A small remote-control loader runs on four of these, each with a rubber tyre. Datum: the wheel's inner face; z outward, in mm.
- Shaft: a hexagon 9 across flats that ends at z 5, with a 2.1 pilot hole 8 deep for a 2.6 mm screw.
- Body: a fixed boss round the shaft, 20.6 outside and 16 inside, reaches z 5.4. The wheel must turn in its bore as the shaft's outer bearing. The shaft may slide 0.4 inward; a push on the wheel must then end on the boss, not on the motor behind the shaft.
- Tyre: 42 outside, 17 wide, 29.5 bore when free; inside it a bead 0.7 high and 3 wide at its root, mid-width.
- Load: 2.5 N when all the weight is on one axle; 0.12 N m at motor stall.
- Dry grit; the bearing is greased.
- 240 a year.

The back of the wheel does two jobs. Its hub, 15.7 mm across, runs in the boss with 0.3 mm of play, and a ring-shaped groove round it takes the boss itself. The groove is 5.8 mm deep, so a push on the wheel ends on the boss after 0.4 mm and not on the motor. It is only 0.5 mm wider than the boss all round, which helps to keep grit out.

Inside the hub a hexagonal socket, 9.2 mm across flats and 5 mm deep, takes the torque. The hub is still 2.5 mm thick at the socket's corners. The screw pulls the wheel onto the shaft's end, its head sunk in the dished front.

The rim is 30.2 mm, so the tyre is stretched by 0.7 mm, and a groove holds its bead.

It is printed in PLA, back down. The socket's roof starts with a slot and then a square, so each layer bridges from edge to edge.

CAD program (build123d, mm):

```python
"""Wheel. Its back lies on z = 0; a groove there takes the housing's boss, in which the hub runs as the axle's outer journal."""

from build123d import *

UP = (Align.CENTER, Align.CENTER, Align.MIN)
END_PLAY = 0.4  # along a shaft
JOURNAL_PLAY = 0.3  # across a running bore; journals and gear teeth are greased with PTFE grease
PUSH = 0.2  # across a push fit
LEAD_IN = 0.4
LAYER = 0.2
WHEEL_CLEAR_D = 2.9
TYRE_W = 17
HALF = 25
BORE_D = 16  # axles and arm pivots; it passes a gearmotor
AXLE_BOSS_D, AXLE_BOSS_Y = 20.6, 31.4  # carries each axle's bore on into its wheel, to under the tyre
JOURNAL_D = BORE_D - JOURNAL_PLAY
AXLE_HEX, AXLE_HEX_L = 9, 5
WHEEL_Y, RIM_D = HALF + 1, 30.2
BOSS_GAP = 0.5  # round the housing's boss; it keeps grit from the journal
DISH = [(12.5, 0), (11.7, 0.8), (11.7, 4.6), (10.2, 4.6), (10.2, 7.6), (8.3, 7.6), (8.3, 9.2)]  # radius and depth
BEAD_H, BEAD_W = 0.7, 3


def bead(rim, middle):
    """The half section of the tyre's bead, and of its groove in the rim."""
    return [(rim, middle - BEAD_W / 2), (rim - BEAD_H, middle - BEAD_W / 2 + BEAD_H), (rim - BEAD_H, middle + BEAD_W / 2 - BEAD_H), (rim, middle + BEAD_W / 2)]


rim, dish = RIM_D / 2, [(r, TYRE_W - depth) for r, depth in DISH]
hub, skirt, deep = JOURNAL_D / 2, AXLE_BOSS_D / 2 + BOSS_GAP, AXLE_BOSS_Y + END_PLAY - WHEEL_Y
groove = [(hub - LEAD_IN, 0), (hub, LEAD_IN), (hub, deep), (skirt, deep), (skirt, 0)]
with BuildPart() as wheel:
    with BuildSketch(Plane.XZ):
        Polygon((0, 0), *groove, (rim - LEAD_IN, 0), (rim, LEAD_IN), *bead(rim, TYRE_W / 2), (rim, TYRE_W - LEAD_IN), (rim - LEAD_IN, TYRE_W), *dish, (0, dish[-1][1]), align=None)
    revolve(axis=Axis.Z)
    with BuildSketch():
        RegularPolygon((AXLE_HEX + PUSH) / 2, 6, major_radius=False)
    extrude(amount=AXLE_HEX_L, mode=Mode.SUBTRACT)
    chamfer(wheel.edges().group_by(Axis.Z)[0].filter_by(GeomType.LINE), LEAD_IN)
    with Locations((0, 0, AXLE_HEX_L)):  # a slot, then a square, so that the socket's roof prints as bridges
        Box(WHEEL_CLEAR_D, AXLE_HEX + PUSH, LAYER, align=UP, mode=Mode.SUBTRACT)
        Box(WHEEL_CLEAR_D, WHEEL_CLEAR_D, 2 * LAYER, align=UP, mode=Mode.SUBTRACT)
    Hole(WHEEL_CLEAR_D / 2 - 0.05)

result = wheel.part
```
